- Holds a breather membrane inside a wafer box and leads its air out through the floor. It is replaced as a whole cartridge.
- Datum: top face of the floor, which is 4 mm thick with a hexagonal hole 11.4 mm across flats.
- From below, an M10 x 1.5 nut, 20 mm long, draws the part down. The part must not turn as the nut is tightened.
- An O-ring, 16 x 2 mm, seals against the floor's top face.
- Membrane: 25 x 0.2 mm disc, underside 4 mm up, at least 20 mm of it open.
- A polypropylene cap is welded in above: pilot 25.2 mm across, weld bead 25.8 mm over its top 1.2 mm, flange landing 7 mm up.
- Room above the floor: 36 mm across, 12 high.
- Clean air inside; washed at 60 °C; -20 to 60 °C in transit.
- 200,000 a year.

The cap is polypropylene and will be welded in, so the body is PP too, injection moulded with its thread formed in an unscrewing sleeve.

It is a cup on a hollow stem. The cup is 30 mm across and 7 high, with a bore of 25.4. That clears the cap's pilot by 0.1 a side and meets the weld bead with 0.2 a side to melt. The membrane lies on a ledge 2.2 mm wide round a 21 mm opening.

Under the cup a face groove 1.5 deep squeezes the 2 mm O-ring by 25%. The ring fills 3.14 / 3.97 = 79% of it, which leaves room to swell.

A hexagonal neck, 11 across flats and 2 long, sits in the floor's hole and takes the nut's torque. Below it the M10 stem runs the full 20 mm of the nut, two diameters, because PP threads are soft. Its bore is 4.5 mm at the tip and narrows slightly upward for draft.

CAD program (build123d, mm):

```python
"""Filter body. A cup for the membrane, on a hollow threaded stem; its hexagonal neck keeps it from turning in the floor."""

from build123d import *

WALL = 4
DRAFT = 0.6
PLAY = 0.2
CUT = Mode.SUBTRACT
FILTER_D = 30
FILTER_H = 7
FILTER_THREAD = 10
FILTER_BORE = 4.5
NUT_H = 20
FILTER_NECK = 11
MEMBRANE_D, MEMBRANE_Z, MEMBRANE_OPEN = 25, (4, 4.2), 21
ORING_BORE, ORING_CORD, ORING_GROOVE = 16, 2, 1.5


def span(middle, size):
    return middle - size / 2, middle + size / 2


def stand(sketch, plane, height, taper, mode):
    """Stands a drafted extrusion of the sketch on a plane."""
    form = plane * extrude(sketch, height, taper=taper, mode=Mode.PRIVATE)
    return form if mode == Mode.PRIVATE else add(form, mode=mode)


def peg(x, y, z, d, mode=Mode.ADD, taper=DRAFT):
    """A round boss or hole over a span of z."""
    with BuildSketch() as base:
        Circle(d / 2)
    return stand(base.sketch, Plane((x, y, z[0]), (1, 0, 0), (0, 0, z[1] - z[0])), abs(z[1] - z[0]), taper, mode)


def hexagon(z, flats, mode=Mode.ADD):
    """A hexagonal boss over a span of z."""
    with BuildSketch() as base:
        RegularPolygon(flats / 2, 6, major_radius=False, rotation=30)
    return stand(base.sketch, Plane((0, 0, z[0]), (1, 0, 0), (0, 0, z[1] - z[0])), abs(z[1] - z[0]), DRAFT, mode)


groove = span(ORING_BORE / 2 + ORING_CORD / 2, 2.7)
with BuildPart() as body:
    peg(0, 0, (0, FILTER_H), FILTER_D, taper=1)
    hexagon((0, -WALL / 2), FILTER_NECK)
    peg(0, 0, (0, -WALL - NUT_H), FILTER_THREAD, taper=0)
    peg(0, 0, (-WALL - NUT_H, FILTER_H), FILTER_BORE, CUT)
    peg(0, 0, (FILTER_H, MEMBRANE_Z[0]), MEMBRANE_D + 2 * PLAY, CUT, 0)
    peg(0, 0, (FILTER_H, MEMBRANE_Z[0] - 1), MEMBRANE_OPEN, CUT)
    with BuildSketch():
        Circle(groove[1])
        Circle(groove[0], mode=CUT)
    extrude(amount=ORING_GROOVE, taper=2, mode=CUT)

result = body.part
```
